- Job: clamps the fixed axle of a hub-motor wheel into a slot in the underside of a delivery robot's suspension arm. It comes off downwards to free the wheel.
- Axle: 15 mm diameter, with two level flats 13 mm apart. The lower flat is 7.5 mm wide and 24 mm long, and stands 0.5 mm below the arm's underside.
- Arm: its flat underside is 25 mm wide along the axle, and ends 24 mm ahead of the axle and 32 mm behind it. It has four M5 threads, at ±6 mm along the axle and ±16 mm across it. Screws are tightened to 2.5 N m.
- Load: motor torque of up to 10 N m must not turn the axle. Nor may the wheel's 225 N, 54 mm outside the arm's middle, tilt it.
- Environment: spray from mopped floors.
- Quantity: 400 a year.

The clamping force sets the thickness. An M5 screw at 2.5 N m pulls about 2.5 / (0.2 x 0.005) = 2.5 kN, so four press the cap on the flat with 10 kN. Over half the flat's width, 3.7 mm, that resists 37 N m against the motor's 10; over half its length, 120 N m of tilt against 12.

The same force bends the cap between its screw rows: about 71 N m. A section 25 wide and 10 thick then sees 170 MPa, below the 235 MPa of S235. At 8 mm it would be 265 MPa, and the cap would yield.

At 25 x 48 mm, with 3 mm corners, it ends flush with the arm's front. The top stays flat: as the axle stands 0.5 mm proud, the cap bears on the flat alone. It is laser cut from plate, its four 5.5 mm holes are drilled in a jig, and zinc plating keeps off rust.

The part in CadQuery (millimetres):

```python
"""Axle cap."""

import cadquery as cq


def four(x, y):
    """Four places, symmetric about both axes."""
    return [(i * x, j * y) for j in (-1, 1) for i in (-1, 1)]


CLEAR = {2: 2.4, 3: 3.4, 4: 4.5, 5: 5.5, 6: 6.6, 8: 9, 10: 10.5}
CARRIER_W = 25
LEG_L = 48
CAP_T = 10
CAP_HOLES = four(6, 16)

cap = (
    cq.Workplane("XY")
    .rect(CARRIER_W, LEG_L)
    .extrude(-CAP_T)
    .edges("|Z")
    .fillet(3)
    .cut(
        cq.Workplane("XY")
        .pushPoints(CAP_HOLES)
        .circle(CLEAR[5] / 2)
        .extrude(-CAP_T)
    )
)

result = cap
```
